A downward-looking camera and its ring light hang under a flat deck at a robot's hand, over steaming food. Please design the shell that encloses them.

All sizes are from the deck's underside and the camera's axis. The deck is 62 mm square with 18 mm corners and carries a foam gasket along its edge, 3 mm wide, which should be squeezed to 1 mm. Four threaded M3 pillars end 76.6 mm down, at 18.4 mm either way from the axis. They take button head sealing screws, which have an O-ring under the head. The lens ends at 70 mm. The light is a 46 mm square board at 50 mm with lamps on a 15.5 mm radius.

A glass window 44 x 2 mm and a 5 mm vent membrane are bought and go in from inside. A silicone hood with a 62 mm square inside slips over the shell; its floor lies 80.3 mm down. Splashes must stay out. Number needed: 800 a year.

The shell is a deep, closed box with a good outer face, so I mould it in ABS with 2 mm walls. It follows the deck's outline, 62 mm square at the rim, so that the rim presses on the gasket all round. The sides taper by 1° to leave the mould, which also helps the hood slide on.

The rim stops 1 mm below the deck and the floor rests on the four pillars. Screws through 3.4 mm holes therefore pull against metal, and the gasket's squeeze is set by length alone. The O-rings under their heads keep splashes out of these holes.

The floor has a 38 mm opening, which leaves the 44 mm glass a ledge 3 mm wide for bonding. The glass lies 4.6 mm beyond the lens.

Warm lamps and cold splashes make a closed box breathe. A 2 mm hole under the membrane lets it do so without drawing water past the gasket; it sits in the floor beside the glass. The outer bottom edge is rounded by 3 mm.

The part in FreeCAD (millimetres):

```python
"""Camera cup. The deck's underside lies at z = 20 and the camera's axis at x = 78, y = 0; the camera looks toward -z."""

import math
import FreeCAD as App
import Part
from FreeCAD import Vector


def sin(degrees):
    return math.sin(math.radians(degrees))


def cos(degrees):
    return math.cos(math.radians(degrees))


def polar(r, degrees):
    return r * cos(degrees), r * sin(degrees)


def spaced(count, start=0):
    return [start + k * 360 / count for k in range(count)]


UP = Vector(0, 0, 1)
CLEAR = {2: 2.4, 3: 3.4, 4: 4.5, 5: 5.5, 6: 6.6, 8: 9, 10: 11, 12: 13}


def drilled(points, z, d, depth):
    """Like holes, drilled upward from z."""
    return [Part.makeCylinder(d / 2, depth, Vector(x, y, z), UP) for x, y in points]


BOARD_T = 1.6
POD_X, POD_W, POD_CORNER, POD_WALL = 78, 62, 18, 2
POD_DECK = (20, 25)
POD_POSTS, LAMP_POST, CUP_POST = [(POD_X + x, y) for x, y in (polar(26, a) for a in spaced(4, 45))], 50, 25
LAMP_Z = POD_DECK[0] - LAMP_POST
POD_LOW = LAMP_Z - BOARD_T - CUP_POST - POD_WALL
WINDOW_R = 19
POD_GASKET_SET = 1
VENT, VENT_D = (POD_X - 23.5, -9), 2


def pod_profile(width, corner, z):
    """A square with rounded corners, centred on the pod's axis."""
    arcs = []
    for a in spaced(4):
        x, y = polar((width / 2 - corner) * math.sqrt(2), a + 45)
        centre = Vector(POD_X + x, y, z)
        arcs.append([centre + Vector(*polar(corner, a + turn), 0) for turn in (0, 45, 90)])
    edges = []
    for k, arc in enumerate(arcs):
        edges.append(Part.Arc(*arc).toShape())
        edges.append(Part.LineSegment(arc[2], arcs[(k + 1) % 4][0]).toShape())
    return Part.Wire(edges)


def pod_body(low, high, grow, edge):
    """A drafted length of the camera pod from its deck at low, grown all round, with its far edge rounded."""
    end = high + math.copysign(1, high - low) * grow
    inset = abs(end - low) * math.tan(math.radians(1))
    width, corner = POD_W + 2 * grow, POD_CORNER + grow
    body = Part.makeLoft([pod_profile(width, corner, low),
                          pod_profile(width - 2 * inset, corner - inset, end)], True, True)
    far = [e for e in body.Edges if abs(e.CenterOfMass.z - end) < 0.001]
    return body.makeFillet(edge + grow, far)


def cup_body(grow=0):
    return pod_body(POD_DECK[0] - POD_GASKET_SET, POD_LOW, grow, 3)


cup = cup_body().cut(cup_body(-POD_WALL))
holes = (drilled([(POD_X, 0)], POD_LOW, 2 * WINDOW_R, POD_WALL)
         + drilled(POD_POSTS, POD_LOW, CLEAR[3], POD_WALL)
         + drilled([VENT], POD_LOW, VENT_D, POD_WALL))
for hole in holes:
    cup = cup.cut(hole)

result = cup
Part.show(result)
```
